Inside a robot's wrist, this hollow shaft takes 39 N m at 3,300 rpm from a splined sleeve to a bevel gear, round a 17 mm shaft that turns at its own speed. Measured forward from the rear face of its 30 x 72 x 19 ball bearing, the 30 mm sleeve grips from -140 to -120. Needles run directly on a 30 mm diameter from -105 to -93, and a seal lip for 35 mm from -9 to -2. A 7 mm spacer follows the bearing, then the gear, with a 30 mm splined bore, from 26 to 49.5. A thrust bearing of 17 x 30 rests on the front end at 74.25. The inner shaft needs a 23 x 14 needle cup at each end and a 3 mm seal behind the front one. Gear grease surrounds the front half. Yearly: 1,500.

Needles running on the shaft itself want a surface near 60 HRC, while the thin splined ends should stay tough. So I turn it from precision tube of 16MnCr5, case-harden it 0.6 mm deep where the needles and the seal run, and grind it there.

The seal's track is 35 mm across and ends at the bearing, so the same step is the bearing's shoulder. A cone at its rear lets the seal slide on. A relaxed lip is about 34 mm across and can catch on an edge of that size and fold, so the cone starts at 32 mm. It is 4 mm long, which ends it 2 mm short of the seal. In front, the bearing, spacer and gear stack up against that step and one circlip holds them.

The bore is 20 mm, 1.5 mm clear of the inner shaft, and opens to 23 mm at both ends for the cups and the seal. Splines with 48 fine teeth leave about 2 mm of wall over those bores. There 39 N m gives some 20 MPa, whereas a keyway would break through.

The part in CadQuery (millimetres):

```python
"""A5 wrist shaft. Z runs forward along it, and the ball bearing's rear face is at z = 750."""

import math
import cadquery as cq

LEAD_IN = 0.8
RING_TIGHT = 0.012
CIRCLIP = {17: (1, 16.2, 1.1), 30: (1.5, 28.6, 1.6), 35: (1.5, 33, 1.6), 45: (1.75, 42.5, 1.85)}  # DIN 471: thickness, groove diameter, groove width
SPLINE = {17: (0.5, 32), 30: (0.6, 48), 45: (0.6, 73), 48: (0.8, 58)}  # involute, by outside diameter: module, teeth; 25 degrees and as deep as a gear
SPLINE_ANGLE = 25
SPLINE_PLAY = 0.04
RUN_OUT = 7


def polar(r, degrees, x=0, y=0):
    return x + r * math.cos(math.radians(degrees)), y + r * math.sin(math.radians(degrees))


def spline_root(d):
    module, teeth = SPLINE[d]
    return module * (teeth - 2.5)


def shaft(*steps, chamfer=LEAD_IN):
    """The outside of a turned piece, from (diameter, start, end) of each step."""
    line = [(d / 2, z) for d, start, end in steps for z in (start, end)]
    (r0, z0), (r1, z1) = line[0], line[-1]
    return [(r0 - chamfer, z0), (r0, z0 + abs(chamfer)), *line[1:-1], (r1, z1 - abs(chamfer)), (r1 - chamfer, z1)]


def hollow(*steps, chamfer=0.5):
    return shaft(*steps, chamfer=-chamfer)


def seal_lead(line, d, z, lead=0.5, length=2):
    """The step to a seal's track or seat has a cone, over which the seal slides on."""
    k = line.index((d / 2, z))
    return [*line[:k], (d / 2 - lead, z), (d / 2, z + length), *line[k + 1:]]


FOREARM = 1100
MITRE_FRONT = 20.5
MITRE_BACK = 44
INNER_D = 17
MIDDLE_D = 30
A4_FACE = -350
A5_APEX = -280
A6_APEX = -210
INNER_NEEDLE = (17, 23, 14)
THRUST_NEEDLE = (17, 30, 5.75)
THRUST_SPACER = 16
THRUST_X = FOREARM + A6_APEX - MITRE_BACK - THRUST_SPACER - THRUST_NEEDLE[2]
MIDDLE_SEAL = (35, 52, 7)
INNER_SEAL = (INNER_D, INNER_NEEDLE[1], 3)
MIDDLE_SEAL_X = FOREARM + A4_FACE - 9
INNER_SEAL_X = THRUST_X - INNER_NEEDLE[2] - INNER_SEAL[2]
MIDDLE_TRACK = (MIDDLE_SEAL[0], MIDDLE_SEAL_X - 6, FOREARM + A4_FACE)
GEAR_SPLINE = MITRE_BACK - RUN_OUT
MIDDLE_STUB = 610
PLUG_IN = 20

outside = seal_lead(
    shaft(
        (MIDDLE_D, MIDDLE_STUB, MIDDLE_TRACK[1]),
        MIDDLE_TRACK,
        (MIDDLE_D + RING_TIGHT, FOREARM + A4_FACE, FOREARM + A5_APEX - 40),
        (MIDDLE_D, FOREARM + A5_APEX - 40, THRUST_X),
    ),
    *MIDDLE_TRACK[:2],
    lead=1.5,
    length=4,
)
inside = hollow(
    (INNER_NEEDLE[1], MIDDLE_STUB, MIDDLE_STUB + 14),
    (20, MIDDLE_STUB + 14, INNER_SEAL_X),
    (INNER_NEEDLE[1], INNER_SEAL_X, THRUST_X),
)
groove_z = FOREARM + A5_APEX - MITRE_FRONT
splines = [(MIDDLE_STUB, MIDDLE_STUB + PLUG_IN), (THRUST_X, FOREARM + A5_APEX - GEAR_SPLINE)]  # free end and inner end


def turned(profile):
    """Revolves (radius, z) about Z."""
    return cq.Workplane("XZ").polyline(profile).close().revolve(360, (0, 0, 0), (0, 1, 0))


def ring(d, z0, z1, hole):
    return cq.Workplane("XY", origin=(0, 0, z0)).circle(d / 2).circle(hole / 2).extrude(z1 - z0)


def half_tooth(r, module, teeth, pressure, backlash):
    """Half the angle that an involute tooth takes up at radius r."""
    pitch_r = module * teeth / 2
    base_r = pitch_r * math.cos(math.radians(pressure))
    involute = lambda radius: math.tan(math.acos(base_r / radius)) - math.acos(base_r / radius)
    return math.degrees((math.pi * module / 2 - backlash) / (2 * pitch_r) + involute(pitch_r) - involute(max(r, base_r)))


def spline_gaps(d, z0, z1):
    """The gaps of a shaft's spline, with a tooth toward +x."""
    (module, teeth), root_r, top_r = SPLINE[d], spline_root(d) / 2, d / 2 + 0.05

    def flank(side, turn):
        return [
            polar(r, turn + side * half_tooth(r, module, teeth, SPLINE_ANGLE, SPLINE_PLAY))
            for r in (root_r, (root_r + top_r) / 2, top_r)
        ]

    gaps = cq.Workplane("XY", origin=(0, 0, min(z0, z1))).circle(d).moveTo(*flank(-1, 0)[0])
    for k in range(teeth):
        turn = 360 * k / teeth
        root, middle, top = flank(-1, turn)
        if k:
            gaps = gaps.lineTo(*root)
        gaps = gaps.threePointArc(middle, top)
        root, middle, top = flank(1, turn)
        gaps = gaps.lineTo(*top).threePointArc(middle, root)
    return gaps.close().extrude(abs(z1 - z0))


tube = turned(outside + inside[::-1])

_, groove_d, groove_width = CIRCLIP[MIDDLE_D]
tube = tube.cut(ring(MIDDLE_D + 1, groove_z, groove_z + groove_width, groove_d))

# Where the hob runs out behind each spline
for free, inner in splines:
    start, end = sorted((inner, inner + math.copysign(RUN_OUT, inner - free)))
    tube = tube.cut(ring(MIDDLE_D + 1, start, end, spline_root(MIDDLE_D) - 0.25))

for free, inner in splines:
    tube = tube.cut(spline_gaps(MIDDLE_D, free, inner))

result = tube
```
